Two lamps light the way of an underwater vehicle that dives to 300 m, and each needs a housing, 80 a year. Measured back from the lamp's front face, a glass window of 25 mm diameter, its back edge chamfered by 0.5 mm, lies between 2 and 9 mm and is sealed at its rim by an O-ring of 2 mm cord. A screwed ring with an M32 x 1 thread, 37 mm outside and 10 mm long, holds the glass in with a lip at 2 mm. Behind the glass goes a 15 W LED module, 19.9 mm in diameter and ending at 30 mm, which must shed its heat to the water. A clamp of 34 mm bore grips the housing from 31 to 45 mm. The cable enters from behind by a potted M10 x 1.5 gland with a 10 mm thread, and its leads need slack behind the module.

Heat and pressure both point to metal: 6061-T6, anodised, leads 15 W through a 7 mm wall straight into the sea. Thread, window seat and bore are turned in one chucking, so the glass sits square; the back and its port follow.

At 3.0 MPa the sea presses the glass inward with about 1.5 kN. It rests on the step between the 25.1 mm seat and the 20 mm bore, at about 11 MPa. The O-ring's groove lies round the glass and squeezes the cord by 22%, so the seal doesn't depend on how tight the ring is screwed. The front edge stops 0.3 mm short of the ring's lip, so the lip bears on glass and not on the housing.

The module is bonded in the 20 mm bore against a ledge at 30 mm. Behind it an 18 mm long chamber of 16 mm bore takes the coiled leads, and the last 10 mm are the gland's thread. Overall the body ends at 58 mm.

CAD program (CadQuery, mm):

```python
"""Lamp body. The lamp's front face is at z = 0 and z points forward, so places behind that face have negative z."""

import cadquery as cq

RELIEF = 2  # width of a thread's relief
PORT_THREAD = 10  # length of the cable gland's thread
GLAND_W = 2.65
GLAND_DEPTH = 1.55
LAMP_D = 34
LAMP_L = 58
BEZEL_L = 10
BEZEL_LIP = 2
LAMP_THREAD = 32
WINDOW_D, WINDOW_T, LAMP_BORE, LAMP_LEDGE = 25, 7, 20, -30
LAMP_ROOM, LAMP_FLOOR = 16, PORT_THREAD - LAMP_L  # room for the leads' slack behind the LED module


def profile(*corners):
    """A half section to revolve about Z, through corners (diameter, z) or (diameter, z, chamfer)."""
    spots, points = [cq.Vector(c[0] / 2, c[1]) for c in corners], []
    for k, corner in enumerate(corners):
        near = (spots[k - 1], spots[(k + 1) % len(spots)])
        points += [spots[k] + (p - spots[k]).normalized() * corner[2] for p in near] if len(corner) == 3 else [spots[k]]
    return cq.Workplane("XZ").polyline([(p.x, p.y) for p in points]).close()


WINDOW_BACK = -BEZEL_LIP - WINDOW_T
LAMP_FRONT, LAMP_SHOULDER, LAMP_GLAND = -BEZEL_LIP - 0.3, -BEZEL_L - 0.3, -BEZEL_LIP - 2.3

seat, root = WINDOW_D + 0.1, WINDOW_D + 2 * GLAND_DEPTH
body = profile(
    (LAMP_THREAD, LAMP_FRONT, 0.6), (LAMP_THREAD, LAMP_SHOULDER + RELIEF), (LAMP_THREAD - 1.5, LAMP_SHOULDER + RELIEF), (LAMP_THREAD - 1.5, LAMP_SHOULDER),
    (LAMP_D, LAMP_SHOULDER, 0.3), (LAMP_D, -LAMP_L, 2), (10, -LAMP_L, 0.4), (10, LAMP_FLOOR), (LAMP_ROOM, LAMP_FLOOR), (LAMP_ROOM, LAMP_LEDGE), (LAMP_BORE, LAMP_LEDGE),
    (LAMP_BORE, WINDOW_BACK), (seat, WINDOW_BACK), (seat, LAMP_GLAND - GLAND_W), (root, LAMP_GLAND - GLAND_W), (root, LAMP_GLAND), (seat, LAMP_GLAND), (seat, LAMP_FRONT, 0.4),
).revolve(360, (0, 0, 0), (0, 1, 0))

result = body
```
